This is the middle body of a 40 mm servo motor, holding the stator between two brackets 48.5 mm apart. Datum: front face on the axis; z rearward, y up, angles anticlockwise from the rear.

- Front bracket: spigot 33.98 × 3.5 mm with O-ring; M2.5 screws at radius 20, 30/120/210/300°, entering 6.4 mm.
- Rear bracket: spigot 34.98 × 3.5 mm with O-ring. At radius 20, M2 screws at 30/150/240/330° enter 4 mm; M1.6 at 60/210° enter 3 mm.
- Stator: diameter 34.97, z 12.5 to 34.5, stopped in front, potted; 3 mm key pin from above at z 23.5.
- Top, y 20: sealing pad 19.5 wide, z 17.5 to 45; M2 screws at x/z −7.6/24.5 and 7.6/38; M3 earth screw at z 31.7; lead bush 6.3 across × 2.9 at z 41.1.
- Keep inside 40 mm square, clear of 7 mm bolt heads at radius 23 on the diagonals.
- Carries 0.477 N m and 16 W of heat; wash-down.
- 20,000 a year.

Everything along the length can share one section, so I extrude it in 6063-T6 and saw it. It conducts the 16 W well and needs no draft.

The section is a cross. Four lobes reach 20 mm from the axis and hold the end screws. Between them a round waist of 19.4 mm radius leaves 3.6 mm to each bolt's centre, enough for a 3.5 mm head radius. The waist wall over the rear bore is 1.9 mm.

The bore is 35 mm from the rear and 34 mm in front. The step between them, at z 12.5, stops the stator. Both diameters are cut from the rear in one set-up, so the two brackets line up. Chamfers of 0.4 mm at the mouths lead the O-rings in.

Threads are 7.2 mm deep for M2.5, 5 mm for M2 and 4 mm for M1.6, each deeper than its screw reaches. The holes in the top go right through to the bore, so the hood screws need a sealing compound.

The model, in CadQuery:

```python
"""Frame."""

import math
import cadquery as cq

SIDE = 40
FLANGE_T = 4
LOBE, LOBE_FLAT, LOBE_DROP, WAIST_R, EDGE_R = 12.4, 10.8, 1.4, 19.4, 1
FRAME_L = 48.5
FRAME_END = FLANGE_T + FRAME_L
BORE, FRONT_BORE = 35, 34  # bored in one set-up; the stator stops on the step between them
LEAD_IN = 0.4
SCREW_R = 20
TIE_ANGLES = (30, 120, 210, 300)
TIE_TAP = 7.2
TIE_DRILL = 8.6
BRACKET_SCREW_ANGLES = (60, 210)  # two M1.6 keep the rear bracket on while the cover is off, and one way round only
BRACKET_TAP = 4
BRACKET_DRILL = 5.1
COVER_SCREW_ANGLES = (30, 150, 240, 330)
M2_TAP = 5
M2_DRILL = 6.2
PITCH = {1.6: 0.35, 2: 0.4, 2.5: 0.45, 3: 0.5}
STACK_AT = 16.5
KEY_D = 3
KEY_AT = 27.5
POWER_HOOD_AT, POWER_HOOD = 22.5, dict(length=25.5, high=9.3, shoulder=3, back=4, run=8, screws=((7.6, 6), (-7.6, 19.5)))
LEAD_HOLE_AT, LEAD_HOLE_W, LEAD_HOLE_L = 45.1, 3, 6.4  # a slot just behind the resin
EARTH_AT = 35.7
EARTH_D = 3


def polar(radius, angle):
    return radius * math.cos(math.radians(angle)), radius * math.sin(math.radians(angle))


def lean(height, angle):
    """How far a face with that draft leans over that height."""
    return height * math.tan(math.radians(angle))


def turned(points):
    """A solid of revolution about z through points (radius, z)."""
    return cq.Workplane("XZ").polyline(points).close().revolve(360, (0, 0, 0), (0, 1, 0))


def tapped_hole(d, thread, drilled):
    """A blind tapped hole from z = 0 downward, with the tap drill's point."""
    core = (d - PITCH[d]) / 2
    return turned([(0, 0), (d / 2, 0), (d / 2, -thread), (core, -thread), (core, -drilled), (0, -drilled - lean(core, 20))])


def body_outline(length):
    """The section of frame, rear bracket and cover, extruded to length."""
    side = [(LOBE, SIDE / 2 - LOBE_DROP), (LOBE_FLAT, SIDE / 2)]
    upper = side + [(-x, y) for x, y in side[::-1]]
    lobes = cq.Workplane("XY").polyline(upper + [(-x, -y) for x, y in upper]).close().extrude(length)
    return (
        lobes.union(lobes.rotate((0, 0, 0), (0, 0, 1), 90))
        .union(cq.Workplane("XY").circle(WAIST_R).extrude(length))
        .edges("|Z")
        .fillet(EDGE_R)
    )


def frame_top_holes():
    """The hood's tapped M2 holes in the frame's top, as (x, z)."""
    return [(-x, POWER_HOOD_AT + y - FLANGE_T) for x, y in POWER_HOOD["screws"]]


frame = (
    body_outline(FRAME_L)
    .faces(">Z")
    .workplane(origin=(0, 0, FRAME_L))
    .cboreHole(FRONT_BORE, BORE, FRAME_END - STACK_AT)
    .faces("<Z or >Z")
    .edges("%CIRCLE")
    .filter(lambda e: e.IsClosed())
    .chamfer(LEAD_IN)
)

tie_hole = tapped_hole(2.5, TIE_TAP, TIE_DRILL).rotate((0, 0, 0), (1, 0, 0), 180)
for a in TIE_ANGLES:
    frame = frame.cut(tie_hole.translate((*polar(SCREW_R, a), 0)))
for a in COVER_SCREW_ANGLES:
    frame = frame.cut(tapped_hole(2, M2_TAP, M2_DRILL).translate((*polar(SCREW_R, a), FRAME_L)))
for a in BRACKET_SCREW_ANGLES:
    frame = frame.cut(tapped_hole(1.6, BRACKET_TAP, BRACKET_DRILL).translate((*polar(SCREW_R, a), FRAME_L)))

top_holes = (
    cq.Workplane("XZ")
    .pushPoints(frame_top_holes())
    .circle(1)
    .pushPoints([(0, KEY_AT - FLANGE_T)])
    .circle(KEY_D / 2)
    .pushPoints([(0, EARTH_AT - FLANGE_T)])
    .circle(EARTH_D / 2)
    .pushPoints([(0, LEAD_HOLE_AT - FLANGE_T)])
    .slot2D(LEAD_HOLE_L, LEAD_HOLE_W)
    .extrude(-SIDE)
)

result = frame.cut(top_holes)
```
